Two cross-members under the bed of a tube laser cutter carry the bed and, behind it, the portal of the cutting head and the back of the cabin; 80 are needed a year. From the bed's centre plane (y) and the floor (z), the 150 mm wide front beam sits at y = -480 to -330, the 15 mm bulkhead that carries the rear beam is welded on from y = -330 to 460, the 140 mm wide portal foot takes M10 screws at y = 880 and 1,070, and the cabin's sill takes one at y = 1,138, all on a top face at z = 220, while levelling feet with M24 studs, 170 mm high, stand at y = -400, 400 and 1,050. The portal brings 2.5 kN at y = 975 and a tilting moment of 0.8 kN m, the cabin brings 1 kN, and the head's beam, 1.93 m above the top face, must hardly lean.

Stiffness matters more than strength here, and the piece must take welds and screws, so I saw it from 140 x 100 x 10 mm S235 tube, 1,645 mm long. Its width matches the portal's foot.

If all the moments add up they make about 1.06 kN m, and on a section modulus of 123 cm³ that is 9 MPa. The tilt turns the tube at the outer foot by 0.8 kN m x 650 / (3EI), which moves the head's beam by about 0.26 mm. That lean is constant, so it can be levelled out at the feet.

The underside lies at z = 120. That leaves room for a foot and its nut below, and the stud ends 40 mm above the bottom wall, inside the tube. The holes for the M24 studs go through the bottom wall only, and the three M10 threads for the screws through the top wall only, so each is drilled from its own side.

The model, in build123d:

```python
"""Cabin sleeper. Y runs from the bed's centre plane; z = 0 is the tube's mid-height, 170 above the floor."""

from build123d import *

SKIN = 2
SHEET = 3
BED_Y = 480
SLEEPER = (140, 100, 10, 15)
FOOT_Y = 400
OUTER_FOOT_Y = 1050
FOOT_M = 24
PLINTH_SCREW_Y = (880, 1070)
CABIN_Y = (-900, 1165)
FRAME = (50, 50, 6, 10)
FRAME_Y = (CABIN_Y[0] + SHEET + FRAME[0] / 2, CABIN_Y[1] - SKIN - FRAME[0] / 2)
ORIGIN = [(0, 0)]


def both(width, middle=0):
    return middle - width / 2, middle + width / 2


def mid(limits):
    return (limits[0] + limits[1]) / 2


def span(limits):
    return limits[1] - limits[0]


def rect(us, vs, radius=0, at=ORIGIN):
    with BuildSketch() as sketch:
        with Locations([(mid(us) + u, mid(vs) + v) for u, v in at]):
            if radius:
                RectangleRounded(abs(span(us)), abs(span(vs)), radius)
            else:
                Rectangle(abs(span(us)), abs(span(vs)))
    return sketch.sketch


def disc(d, at=ORIGIN, bore=0):
    with BuildSketch() as sketch:
        with Locations(list(at)):
            Circle(d / 2)
            if bore:
                Circle(bore / 2, mode=Mode.SUBTRACT)
    return sketch.sketch


def pad(sketch, axis, limits, mode=Mode.ADD):
    """Extrudes a sketch along an axis between two limits."""
    low, high = sorted(limits)
    plane = {"X": Plane.YZ.offset(low), "Y": Plane.XZ.offset(-high), "Z": Plane.XY.offset(low)}[axis]
    extrude(plane * sketch, amount=high - low, dir=plane.z_dir, mode=mode)


def cut(sketch, axis, limits):
    pad(sketch, axis, limits, Mode.SUBTRACT)


def holes(d, axis, limits, at=ORIGIN):
    cut(disc(d, at), axis, limits)


def tube(section, axis, limits):
    w, h, wall, radius = section
    pad(rect(both(w), both(h), radius), axis, limits)
    cut(rect(both(w - 2 * wall), both(h - 2 * wall), radius - wall), axis, limits)


with BuildPart() as piece:
    tube(SLEEPER, "Y", (-BED_Y, CABIN_Y[1]))
    holes(FOOT_M, "Z", (-SLEEPER[1] / 2, 0), [(0, -FOOT_Y), (0, FOOT_Y), (0, OUTER_FOOT_Y)])
    holes(10, "Z", (0, SLEEPER[1] / 2), [(0, y) for y in (*PLINTH_SCREW_Y, FRAME_Y[1])])

result = piece.part
```
